One part a year carries the two arm servos and the camera mast of a small robot, on a wooden post 40 mm wide. It sits on the post's top and against its front face; the datum is the middle of the edge between them. Servo bolts, M4, stand 34 and 44 mm to each side and 17.85 mm behind the front face, and the mast's M5 pivot screw is on the middle line, 28 mm behind it. Two M5 carriage bolts, with square necks up to 5.48 mm, pass beside the post, 32 mm to each side and 24 mm below the top. Wing nuts pull each with about 500 N against a plate behind the post. A stalled arm adds 1.2 N m about its own pair of bolts.

Two faces at a right angle, one on top of the post and one in front, call for a length of angle. I saw it from 40 x 40 x 3 mm extruded 6063-T6, 110 mm long, so the outer servo bolts keep 11 mm to the ends.

The wing nuts set the thickness. Each bolt pulls 12 mm outside the post's edge, a moment of 500 × 12 = 6,000 N mm. Counting the upright leg alone, 40 x 3 mm has a modulus of 60 mm³ and sees 100 MPa. A 2 mm leg would see 225 MPa on the same count, above the roughly 170 MPa at which this alloy yields.

The carriage bolts' holes are 5.6 mm square and hold the necks, so the wing nuts need no second tool. The top leg has four 4.5 mm holes for the servos, each loaded with 1,200 / 10 = 120 N at stall, and one of 5.5 mm for the pivot.

The model, in build123d:

```python
"""Bracket. An angle whose outer corner is the x axis; y points aft and z down."""

from build123d import *

SIDES = (-1, 1)  # left, right
CUT = Mode.SUBTRACT
CLEAR = {2: 2.4, 2.5: 2.9, 3: 3.4, 4: 4.5, 5: 5.5}  # clearance holes by thread
BRACKET_L, BRACKET_LEG, BRACKET_Y, BRACKET_Z = 110, 40, 143, 91
BRACKET_T = CLAMP_T = 3
CLAMP_BOLT_X = 32
CLAMP_BOLT_Z = 64
SQUARE_HOLE = 5.6  # DIN 603 M5: the neck is 4.52 to 5.48
SERVO_L = 40.4
SERVO_PITCH = (49.5, 10)
SERVO_AXIS = 10.1
SERVO_MID = SERVO_AXIS - SERVO_L / 2
ARM_X, ARM_Y = 39, 157
SERVO_BOLTS = [(side * ARM_X + i * SERVO_PITCH[1] / 2, ARM_Y + SERVO_MID - SERVO_PITCH[0] / 2) for side in SIDES for i in SIDES]
PIVOT_Y = 112

with BuildPart() as bracket:
    with BuildSketch(Plane.YZ):
        Rectangle(BRACKET_LEG, BRACKET_T, align=Align.MIN)
        Rectangle(BRACKET_T, BRACKET_LEG, align=Align.MIN)
    extrude(amount=BRACKET_L / 2, both=True)
    with Locations(*[(x, BRACKET_Y - y, BRACKET_T) for x, y in SERVO_BOLTS]):
        Hole(CLEAR[4] / 2, BRACKET_T)
    with Locations((0, BRACKET_Y - PIVOT_Y, BRACKET_T)):
        Hole(CLEAR[5] / 2, BRACKET_T)
    with Locations(*[(side * CLAMP_BOLT_X, 0, BRACKET_Z - CLAMP_BOLT_Z) for side in SIDES]):
        Box(SQUARE_HOLE, 2 * BRACKET_T, SQUARE_HOLE, mode=CUT)  # for the carriage bolts' necks

result = bracket.part
```
